Please design the gripping face of a robot hand's palm, 150 a year. A grasp presses it with about 60 N.

Datum: x to the thumb, y to the back, z up from the wrist face. A rear cover meets it at y = 6 and offers M2 inserts at x/z 2/13.5 (y = -17.5) and -45/86 (y = -10.5). A bracket has an M2 thread at 36.5/96, y = -5.3.

The thumb, 20 mm wide, swings about an upright axis at x = 26, y = -9, 30° across the palm and 60° out to the side from straight ahead, and pivots at z = 71. Its circuit board's plug sweeps a radius of 11 below the pivot, and a socket sweeps 11.5 at z = 42.6 to 46.8.

Two finger motors hang side by side behind the face, 9 mm apart, centred on x = -6; each swings 15° both ways, one about x = 4.5, z = 126, the other about x = -16.5, z = 118. Behind them a rigid housing has its face at y = 3.5, for x = -22 to -5.5 and z = 107.5 to 125, with a groove 1.2 mm wide down it at x = -6.9.

A release key must reach a motor's end at x = -10.5, y = -1.5, z = 25 from the little finger's side. That motor's gear housing, the opposition module, reaches x = 33 for y = -7.5 to 1.8 and z = 19.5 to 30.5.

The shape is curved, open at the thumb and needed in small numbers, so it is sintered in PA12 and painted, with a 1.6 mm wall.

That wall alone would bend onto the finger motors under 60 N. A pillar between them stops 0.2 mm short of the rigid housing and hands the load to it. It is 2 mm wide at z = 112 and flares at 15° up to z = 118, as the swinging motors do. Its end has about 21 mm²; the housing's groove and edge leave about half of that to bear, so 60 N gives 6 MPa. A 1.4 mm fillet joins it to the wall.

The thumb's recess runs round the corner, from z = 53 to 92.5. Below it the inside is hollowed to 23.2 mm diameter, with a 23.9 mm groove where the socket passes; that leaves 0.45 mm of room at the socket. The wall behind that groove, and where it is cut 0.4 mm clear of the gear housing's corner, is only about 0.9 mm thick.

A printed tube with a 2.2 mm bore guides the 1.5 mm key and ends 4 mm from the motor. Three sunk screws with 2 mm of nylon under their heads hold the shell.

CAD program (CadQuery, mm):

```python
"""Palm shell."""

import math
import cadquery as cq

KNUCKLE_Y = -1
SPREAD_BACK = 10  # middle of the spread module behind the base bend's axis
THUMB_POST = (26, -9)  # the upright opposition axis
THUMB_PIVOT_Z = 71
OPPOSITION_DROP = 46  # opposition module under the thumb's pivot
FINGER_RANGE = ((-15, 15), (0, 90), (0, 100))
WORM_OFFSET = 7.5
CASE_HALF = 5.5
CASE_TOP = 7
MOTOR_END = 36.5
JOINT_SOCKET = (1.2, -26.3)  # across the board, and z; the board is bare for 5 mm before its mouth
SHELL_WALL = 1.6
SIDE_CROWN = 0.8
PALM_ROWS = ((0, -32.2, 30.8, -22, 20.8, 5, 3.5, 9, 7), (10, -32.8, 31.8, -22, 20.8, 5, 3.5, 9, 7), (20, -34.3, 34.6, -22, 21, 5, 3.5, 9, 7), (32, -38, 39, -23.2, 21.5, 4.6, 3.5, 10, 7),
             (45, -44.2, 42.6, -24, 22.2, 4.4, 3.5, 11, 7), (60, -48.8, 43.6, -24, 22.8, 4.8, 3.2, 12, 6.5), (75, -51, 43.6, -23.5, 22.8, 5, 3, 12, 6), (90, -51.6, 42.8, -22.3, 22.4, 4.2, 2.4, 12, 6),
             (105, -51.6, 41.6, -20.6, 21.8, 3.6, 1.6, 12, 5.5), (120, -51.2, 40.2, -19, 21.2, 3, 1, 12, 5), (134, -51, 39.4, -18, 20.8, 2.6, 0.8, 12, 5))
BACK_EDGE = (16, ((-60, 116), (-48, 118), (-30, 123), (-15, 128), (-3, 131), (7, 131), (22, 129), (38, 128), (50, 128)))  # y, and x, z along the rim
FRONT_EDGE = (-10, ((-60, 110), (-46, 110), (-33, 110.5), (-26, 115.5), (-19, 118.3), (-5, 120), (22, 122), (38, 122.5), (50, 122.5)))
SEAM_Y = 6
SHELL_PLAY = 0.2
SHELL_FOOT = 0.6  # the shells end so far over the wrist face, which alone bears on the arm
RECESS = (5.5, -4.5, 53, 92.5, 12)
RECESS_RELIEF = (23.2, 39.5)  # diameter and lower end of the room in which the thumb's board swings
SOCKET_RELIEF = (23.9, 5.2)  # diameter and height of the groove in it that the board's socket passes
CASE_RELIEF = 0.4  # room in the shell's wall round the corner of the opposition module
KEY_TUBE = (2.2, 4.4, 4)  # leads the release key from the little finger's side to the opposition motor: bore, outside, gap to the motor
PALM_PILLAR = (-7, 112, 118, 2, 0.8)  # between two base motors, hands a grasp's load to the ring finger's spread module: x, lower and upper end, width below, corner radius
PILLAR_FILLET = 1.4  # at its root
RIM = (4.5, 48, 97.5, 20, 1.5)  # swelling round the recess: back y, bottom, top, corner radius, height
SHELL_SCREWS = ((2, 13.5, -19.5), (-45, 86, -12.5))  # into the back shell's pillars: x, z and y of the head's seat
BRACKET_SCREW = (36.5, 96, -7.3)  # into the bracket over the thumb
SHELL_BOSS_D = 6.4
SHELL_GRIP = 2
SHELL_HEAD_ROOM = 4.4
INSERT = (2, 3, 3)  # thread, outside, length
FRAME_FRONT = KNUCKLE_Y + SPREAD_BACK + CASE_HALF
MOUNT_SHELF = THUMB_PIVOT_Z - OPPOSITION_DROP - CASE_HALF
FAR = 200


def rod(d, start, end):
    way = cq.Vector(*end) - cq.Vector(*start)
    return cq.Solid.makeCylinder(d / 2, way.Length, cq.Vector(*start), way)


def block(x0, x1, y0, y1, z0, z1):
    return cq.Workplane("XY", origin=(x0, y0, z0)).box(x1 - x0, y1 - y0, z1 - z0, centered=False)


def even(rows, count):
    """Rows at even steps, on curves that pass through the given ones and never overshoot them."""
    steps = [math.hypot(b[0] - a[0], max(abs(v - u) for u, v in zip(a[1:4], b[1:4]))) for a, b in zip(rows, rows[1:])]
    rates = [[(v - u) / h for u, v in zip(a, b)] for a, b, h in zip(rows, rows[1:], steps)]
    slopes = [rates[0], *([2 * p * q / (p + q) if p * q > 0 else 0 for p, q in zip(a, b)] for a, b in zip(rates, rates[1:])), rates[-1]]
    out = []
    for i in range(count):
        s, k = i * sum(steps) / (count - 1), 0
        while k < len(steps) - 1 and s > steps[k]:
            s, k = s - steps[k], k + 1
        t, h = s / steps[k], steps[k]
        out.append([(1 + 2 * t) * (1 - t) ** 2 * a + t * (1 - t) ** 2 * h * p + t * t * (3 - 2 * t) * b + t * t * (t - 1) * h * q
                    for a, b, p, q in zip(rows[k], rows[k + 1], slopes[k], slopes[k + 1])])
    return out


def faired(rows, passes=2):
    """Each inner row drawn toward its neighbours, so that a loft through them has no ripple."""
    for _ in range(passes):
        rows = [rows[0], *([(a + 2 * b + c) / 4 for a, b, c in zip(*three)] for three in zip(rows, rows[1:], rows[2:])), rows[-1]]
    return rows


def palm_section(z, x0, x1, y0, y1, crown_front, crown_back, r_front, r_back, wall=0.0):
    """Four crowned sides with rounded corners; with wall, the room inside."""
    x0, x1, y0, y1 = x0 + wall, x1 - wall, y0 + wall, y1 - wall
    left, right, front, back = x0 + SIDE_CROWN, x1 - SIDE_CROWN, y0 + crown_front, y1 - crown_back
    x, y = (x0 + x1) / 2, (front + back) / 2
    ring = [(left, front), (x, y0), (right, front), (x1, y), (right, back), (x, y1), (left, back), (x0, y), (left, front)]
    ring = [cq.Vector(*p) for p in ring]
    face = cq.Face.makeFromWires(cq.Wire.assembleEdges([cq.Edge.makeThreePointArc(*ring[k:k + 3]) for k in (0, 2, 4, 6)]))
    for radius, at in ((r_front, front), (r_back, back)):
        face = face.fillet2D(radius - wall, [v for v in face.Vertices() if abs(v.Y - at) < 1e-4])
    return face.outerWire().moved(cq.Location(cq.Vector(0, 0, z)))


def palm_body(wall=0.0, grow=(0, 0, 0, 0)):
    """The palm's outer body, or with wall the room in it; grow moves its four sides."""
    rows = [[r[0], *(v + g for v, g in zip(r[1:5], grow)), *r[5:]] for r in faired(even(PALM_ROWS, 20))]
    if wall:
        rows[0][0] -= 1
        rows[-1][0] += 1
    return cq.Workplane(obj=cq.Solid.makeLoft([palm_section(*r, wall) for r in rows]))


def rounded_wire(x, y0, y1, z0, z1, radius):
    corners = [cq.Vector(x, y, z) for y, z in ((y0, z0), (y1, z0), (y1, z1), (y0, z1))]
    face = cq.Face.makeFromWires(cq.Wire.makePolygon(corners, close=True))
    return face.fillet2D(radius, face.Vertices()).outerWire()


def above_rim():
    """All that lies over the palm's upper rim."""
    wires = []
    for y, (_, edge) in ((-40, FRONT_EDGE), (FRONT_EDGE[0], FRONT_EDGE), (BACK_EDGE[0], BACK_EDGE), (40, BACK_EDGE)):
        line = [cq.Vector(x, y, z) for x, z in edge]
        corners = [line[-1], cq.Vector(line[-1].x, y, FAR), cq.Vector(line[0].x, y, FAR), line[0]]
        wires.append(cq.Wire.assembleEdges([cq.Edge.makeSpline(line), *(cq.Edge.makeLine(a, b) for a, b in zip(corners, corners[1:]))]))
    return cq.Solid.makeLoft(wires, True)


def palm_skin():
    """The whole palm as one solid, with the swelling round the thumb."""
    back, bottom, top, corner, swell = RIM
    rim = cq.Solid.makeLoft([rounded_wire(x, -60, back + g, bottom - g, top + g, corner + g) for x, g in ((36, 10), (47, -6.5))], True)
    return (
        palm_body()
        .union(palm_body(grow=(2, swell, 2.5, -3)).intersect(rim))
        .cut(above_rim())
        .cut(block(-FAR, FAR, -FAR, FAR, -1, SHELL_FOOT))
    )


def palm_pillar():
    """The pillar seen from the palm side; its sides slope as the motors beside it do at full spread."""
    x, low, top, width, radius = PALM_PILLAR
    flare = (top - low) * math.tan(math.radians(FINGER_RANGE[0][1]))
    return (
        cq.Workplane("XZ", origin=(0, FRAME_FRONT - 2 * CASE_HALF - SHELL_PLAY, 0))
        .polyline([(x - width / 2, low), (x + width / 2, low), (x + width / 2 + flare, top), (x - width / 2 - flare, top)])
        .close()
        .extrude(40)
        .edges("|Y")
        .fillet(radius)
    )


edge_x, edge_y, bottom, top, radius = RECESS
screws = [(x, z, y, y + SHELL_GRIP) for x, z, y in (*SHELL_SCREWS, BRACKET_SCREW)]
key_way = [(x, THUMB_POST[1] + WORM_OFFSET, THUMB_PIVOT_Z - OPPOSITION_DROP) for x in (THUMB_POST[0] - MOTOR_END - KEY_TUBE[2], -60)]

room = palm_body(SHELL_WALL).cut(rod(KEY_TUBE[1], *key_way))
for x, z, y, end in screws:
    room = room.cut(rod(SHELL_BOSS_D, (x, end, z), (x, -40, z)))
pillar_x, pillar_low, pillar_top = PALM_PILLAR[:3]
room = (
    room.cut(palm_pillar())
    .edges(cq.selectors.BoxSelector((pillar_x - 4, -40, pillar_low - 1), (pillar_x + 4, FRONT_EDGE[0], pillar_top + 1)))
    .fillet(PILLAR_FILLET)
)

shell = palm_skin().cut(block(-FAR, FAR, SEAM_Y, FAR, -1, FAR)).cut(room)

# thumb recess, through the palm side
shell = shell.cut(block(edge_x, 70, THUMB_POST[1] - 36, THUMB_POST[1] - 6, bottom, top).edges("|Y").fillet(radius))
# and round the corner
shell = shell.cut(block(THUMB_POST[0], THUMB_POST[0] + 30, -60, edge_y, bottom, top).edges("|X").fillet(radius))

shell = shell.cut(rod(RECESS_RELIEF[0], (*THUMB_POST, RECESS_RELIEF[1]), (*THUMB_POST, THUMB_PIVOT_Z)))
socket_z = THUMB_PIVOT_Z + JOINT_SOCKET[1]
shell = shell.cut(rod(SOCKET_RELIEF[0], (*THUMB_POST, socket_z - SOCKET_RELIEF[1] / 2), (*THUMB_POST, socket_z + SOCKET_RELIEF[1] / 2)))
shell = shell.cut(block(0, THUMB_POST[0] + CASE_TOP + CASE_RELIEF, THUMB_POST[1], SEAM_Y, MOUNT_SHELF - CASE_RELIEF, MOUNT_SHELF + CASE_HALF))
shell = shell.cut(rod(KEY_TUBE[0], *key_way))
for x, z, y, end in screws:
    shell = shell.cut(rod(INSERT[0] + 0.4, (x, end, z), (x, y, z))).cut(rod(SHELL_HEAD_ROOM, (x, y, z), (x, -40, z)))

result = shell
```
